Before a pallet changer may move, an inductive switch must see that its loading gate is shut, and this lug holds the switch: M12 x 1, 70 mm long, 4 mm range, with a 17 mm lock nut. The switch's face stands 3 mm behind the shut gate's inner face and must be adjustable; its axis lies 90 mm from an upright flange of the gate's frame, of 2 mm sheet steel, which reaches from the gate's inner face 45 mm inward. Someone may catch the lead and pull with 50 N, and the face must then move less than the 1 mm of range that is left; one design serves the front and the rear gate, coolant drips from the work, and 240 are needed a year.

A flat plate is enough here: 4 mm S235, cut by laser and welded by its edge to the frame's flange. The switch screws into an M12 x 1 thread in the plate. Turning it sets the 3 mm gap, and its own nut locks it.

The arm is 30 mm wide at the switch, which leaves 9 mm beside the thread. Over its last 50 mm it spreads to 90 mm, so the weld is long and the root stiff. Even if it were 30 mm wide all the way, 50 N at the switch would bend it by 50 x 90³ / (3 x 210,000 x 160) = 0.36 mm. That alone is inside the 1 mm allowed, but the 2 mm flange gives as well. Between the weld and the frame's fold, 13 mm away, the pull's 4500 N mm turns it by 4500 x 13 / (210,000 x 60) = 0.0046 rad, which moves the switch another 0.42 mm. That makes 0.78 mm, and a twist of only 0.14 degrees in the frame's open upright uses up the rest.

The upright is an angle of 77 x 45 x 2 mm. Between the lug and the gate's sill, 70 mm below, the same pull twists it by about 4500 x 70 / (80,000 x 320) = 0.0123 rad, or 0.7 degrees, which is another 1.11 mm. A lead that hung from the switch alone could therefore pull it out of range.

So the lead is tied to the lug's root. Two slots take the cable tie, 4 x 8 mm and 12 mm apart, one on each side of the lead, which runs upright 15 mm from the flange. A pull below the tie acts at 15 mm instead of 90 and turns the flange and the upright only a sixth as far. That moves the switch 0.07 + 0.18 = 0.25 mm.

From the tie the lead goes round to the switch's end, in a bow no longer than its bending needs. The bow still spans 75 mm, so a hand can catch it, and 50 N there may fall on the switch alone. That would move it 0.36 + 0.42 + 1.11 = 1.89 mm, and the switch would lose the gate until the lead is let go. The harness's designer is asked for this route, which takes about 0.2 m more lead, and for a cover over the bow, fixed to the frame and not to the lug. Until the bow is covered, the 1 mm is kept only for a pull below the tie.

The outline and the slots are the same above and below the switch's axis. The plate can therefore be turned over for the opposite gate, and no second version is needed.

The model, in OpenSCAD:

```openscad
// Sensor lug. The origin is the middle of the switch's face, 3 mm behind the shut gate;
// x points to the frame's flange and z to the gate.

$fn = 96;

SHEET = 2;
SENSOR_D = 12;
SENSOR_L = 70;
SENSOR_NUT = 13;  // from the gate's proximity switch's face back to its lock nut
GUARD_X = [1685, 2833];
GATE_X = [1754, 2764];

SENSOR_X = GATE_X[1] - 23;
SENSOR_LUG_Z = [-SENSOR_NUT, 4 - SENSOR_NUT];

LUG_R = 15;     // half the width of the lug's arm
CORNER_R = 8;
ROOT_R = 45;    // half the width at the root
FLARE = 50;     // length over which the arm widens to the root
TIE_SLOT = [4, 8];
TIE_PITCH = 12; // between the middles of the cable tie's two slots
TIE_REACH = 15; // from the frame's flange to the tied lead

module sensor_hole() {
    translate([0, 0, -SENSOR_L - 20])
        cylinder(d = SENSOR_D, h = SENSOR_L + 21);  // M12 x 1
}

module lug_outline(root) {
    // arm, rounded at its free end
    hull() {
        for (s = [-1, 1])
            translate([CORNER_R - LUG_R, s * (LUG_R - CORNER_R)])
                circle(r = CORNER_R);
        translate([0, -LUG_R])
            square([root - FLARE, 2 * LUG_R]);
    }
    // flare to the root
    polygon([
        [0, -LUG_R], [root - FLARE, -LUG_R], [root, -ROOT_R],
        [root, ROOT_R], [root - FLARE, LUG_R], [0, LUG_R]
    ]);
}

// for a cable tie round the lead, which runs along y
module tie_slots(root) {
    for (s = [-1, 1])
        translate([root - TIE_REACH + s * TIE_PITCH / 2, 0, SENSOR_LUG_Z[0] - 1])
            linear_extrude(height = SENSOR_LUG_Z[1] - SENSOR_LUG_Z[0] + 2)
                square(TIE_SLOT, center = true);
}

module sensor_lug() {
    root = GUARD_X[1] - SHEET - SENSOR_X;
    difference() {
        translate([0, 0, SENSOR_LUG_Z[0]])
            linear_extrude(height = SENSOR_LUG_Z[1] - SENSOR_LUG_Z[0])
                lug_outline(root);
        sensor_hole();
        tie_slots(root);
    }
}

sensor_lug();
```
